Inside the joint drive of a walking exoskeleton, the thin steel cup of a bought reducer is screwed to the output. The screws come from the output side, and no spanner reaches into the cup to hold nuts. Design what they screw into.

- Four M5 screws, evenly spaced on a 30 mm circle, pass through clearance holes in the cup's boss and stand 7 mm out of its inner face.
- The boss is 40 mm across. A pilot of 19.98 mm stands out through its middle by the same 7 mm.
- Four 5 mm dowels sit between the screws on the same circle and end 0.8 mm short of the boss's inner face. They can carry the joint's 137 N m; the screws clamp.
- The reducer's turning hub begins 11 mm from the boss's face.
- The space is greased and sealed.
- 240 needed a year.

Four loose nuts would have to be held one by one in a place no tool reaches, so I join them into one ring with four tapped holes. Once the first screw has caught, the ring can't turn.

It's laser-cut from 4.76 mm stainless 304 and tapped M5 in a jig. That gives nearly one diameter of thread in steel, and the screws still come 2.2 mm through, so every turn is used. The ring stays well short of the hub at 11 mm. A bore of 20.4 mm slips over the pilot, and the outside of 39.5 stays within the boss.

Between the screws, four round scallops cut the ring down to a web 3.3 mm wide. The web still covers the inner 1 mm of each dowel's end. Nothing here needs a fine fit, because the dowels can take the torque, so a laser-cut edge, tumbled to take off the burr, is good enough.

The part in build123d (millimetres):

```python
"""Nut ring. Z runs along the joint's axis toward the output; the boss's inner face, which the ring lies against, is at z = 57."""

import math
from build123d import *

CUT = Mode.SUBTRACT


def polar(r, angle, about=(0, 0)):
    return about[0] + r * math.cos(math.radians(angle)), about[1] + r * math.sin(math.radians(angle))


def circle_of(r, count, first=0):
    return [polar(r, first + 360 * k / count) for k in range(count)]


CUP_Z = 62.3
BOSS_T = 5.3
NUT_RING_T = 4.76
CUP_HOLES = circle_of(15, 8)
CUP_SCREWS = CUP_HOLES[::2]


def turned(*profile, mode=Mode.ADD):
    """Revolves a profile of (radius, z) about Z."""
    with BuildSketch(Plane.XZ) as section:
        Polygon(*profile, align=None)
    revolve(section.sketch, Axis.Z, mode=mode)


def posts(points, d, z0, z1, plane=Plane.XY, mode=Mode.ADD):
    with BuildSketch(plane.offset(z0)) as spots:
        with Locations(*points):
            Circle(d / 2)
    extrude(spots.sketch, z1 - z0, dir=plane.z_dir, mode=mode)


def holes(points, d, z0, z1, plane=Plane.XY):
    posts(points, d, z0, z1, plane, CUT)


def ring(bore, d, z0, z1):
    turned((bore / 2, z0), (d / 2, z0), (d / 2, z1), (bore / 2, z1))


with BuildPart() as nuts:
    ring(20.4, 39.5, CUP_Z - BOSS_T - NUT_RING_T, CUP_Z - BOSS_T)
    holes(circle_of(23, 4, 45), 19, 0, CUP_Z)
    holes(CUP_SCREWS, 5, 0, CUP_Z)

result = nuts.part
```
